Each driven wheel of a cat toy turns on one of these shafts, 400,000 a year. Distances run outward from the car's middle plane. The inner end runs in a 3.0 mm plastic bore with its floor at 0.55; the outer bearing is a 3.1 mm bore from 16.95 to 21, with a recess 4.8 mm wide inboard of it. A plastic gear with a 2.97 mm bore sits from 12.85 to 15.9, goes on from the inner end and must not slip at 21 mN·m. The shaft needs 0.3 mm of end play. The wheel's bore begins at 21.5 and needs a positive drive and, near its outer end at about 30, a hold for a sprung catch that drops in 0.45 mm. Someone leaning on the toy puts 100 N on the wheel at 24.8.

Bending is the main load. The load acts 3.8 mm outboard of the bearing, so a 3 mm shaft sees 100 × 3.8 / 2.65 = 143 MPa at the bearing's end, and up to about 220 MPa inside it. Headed 23MnB4 yields at about 550 MPa.

The shaft needs a collar, and at 400,000 a year upsetting it from wire is quicker than turning it from bar and wastes little steel. The collar is 4.2 mm across, from 15.9 to 16.8. The gear presses up to one side of it, and the other side faces the outer bearing. With the inner end at 0.7, that leaves 0.15 mm each way.

The inner length is 2.9 mm, so the gear slips over it freely before it meets the knurled 3 mm seat. A flat from 23.7 outward leaves 2.5 mm and drives the wheel. The catch's groove, 2.1 mm across, lies from 29 to 30.7, outboard of the load, where it does not weaken the part that bends. Both are ground after heading, and the shaft is then plated.

CAD program (OpenSCAD, mm):

```openscad
// Wheel shaft.

$fn = 96;

BARB = 0.45;
PAD = 0.3;
END_PLAY = 0.15;
COVER_INSIDE = 15.3;
GEARS_TO = COVER_INSIDE - PAD - END_PLAY;
FACE_WIDTH = 2;
OUTPUT_HUB_TO = 15.9;
SHAFT_D = 3;
SHAFT_FROM = 0.7;
SHAFT_L = 31;
SHAFT_FLAT = 2.5;
FLAT_FROM = 23.7;
SHAFT_CHAMFER = 0.3;
// the gear slips over the journal and stops at the thrust collar, which sets the end play
JOURNAL_D = 2.9;
THRUST_D = 4.2;
THRUST_TO = 16.8;
// at the shaft's end, outboard of the tread, where nothing bends it
GROOVE_D = SHAFT_D - 2 * BARB;
GROOVE_FROM = 29;
GROOVE_TO = 30.7;
FAR = 80;  // beyond every piece

// The shaft's outline as headed: journal, the gear's seat, thrust collar, and the length that carries the wheel.
module shaft_blank() {
    r = SHAFT_D / 2;
    journal = JOURNAL_D / 2;
    end = SHAFT_FROM + SHAFT_L;
    c = SHAFT_CHAMFER;
    seat = GEARS_TO - FACE_WIDTH;
    polygon([
        [0, SHAFT_FROM],
        [journal - c, SHAFT_FROM],
        [journal, SHAFT_FROM + c],
        [journal, seat - c],
        [r, seat],
        [r, OUTPUT_HUB_TO],
        [THRUST_D / 2, OUTPUT_HUB_TO],
        [THRUST_D / 2, THRUST_TO],
        [r, THRUST_TO],
        [r, end - c],
        [r - c, end],
        [0, end]
    ]);
}

// z = 0 on the car's middle plane. The knurl under the output gear is drawn smooth.
module wheel_shaft() {
    difference() {
        rotate_extrude()
            difference() {
                shaft_blank();
                translate([GROOVE_D / 2, GROOVE_FROM])
                    square([SHAFT_D, GROOVE_TO - GROOVE_FROM]);
            }
        translate([SHAFT_FLAT - SHAFT_D / 2, -FAR, FLAT_FROM])
            cube([FAR, 2 * FAR, FAR]);
    }
}

wheel_shaft();
```
